Needed: 200 a year of the piece that ties together the tops of two guide posts in a robot's wheel springing.

1. The posts are 12 mm thick and stand 96 mm apart. Each has an M6 thread in its top face.
2. A coil spring of 20 mm outer diameter surrounds each post and pushes up against the piece with 43 N at rest and 68 N at the end of the wheel's upward travel.
3. Midway between the posts hangs a bought rubber buffer, 20 mm across, with an M6 stud 6 mm long. The wheel carrier strikes it at the end of its upward travel.
4. Worst load: the robot's whole weight, 490 N, on one buffer.
5. Dry indoor use, hidden from view.

This is a short beam, loaded in the middle and held at its ends. A flat bar shape, laser cut from 6 mm S235 steel and zinc plated, is enough.

The thickness matches the buffer's 6 mm stud, which screws into a thread in the middle and needs no nut. The width is 24 mm with round ends about the posts, so each 20 mm spring bears on steel all round.

Taken as freely supported, the bar sees 490 × 96 / 4 = 11,760 N mm. The weakest section is at the buffer's thread, where 18 mm of width remains: 11,760 / (18 × 6² / 6) = 109 MPa, under half of yield.

The holes over the posts are 6.6 mm, which takes up small errors in the posts' spacing.

The model, in CadQuery:

```python
"""Bridge."""

import cadquery as cq

SIDES = (1, -1)
CLEAR = {2.2: 2.4, 2.9: 3.2, 3: 3.4, 4: 4.5, 5: 5.5, 6: 6.6}  # clearance holes
POST_D = 12
POST_PITCH = 96
POSTS = [(0, side * POST_PITCH / 2) for side in SIDES]
BRIDGE_T = 6

bridge = (
    cq.Workplane("XY")
    .slot2D(POST_PITCH + 2 * POST_D, 2 * POST_D, 90)
    .pushPoints(POSTS)
    .circle(CLEAR[6] / 2)
    .pushPoints([(0, 0)])
    .circle(6 / 2)
    .extrude(BRIDGE_T)
)

result = bridge
```
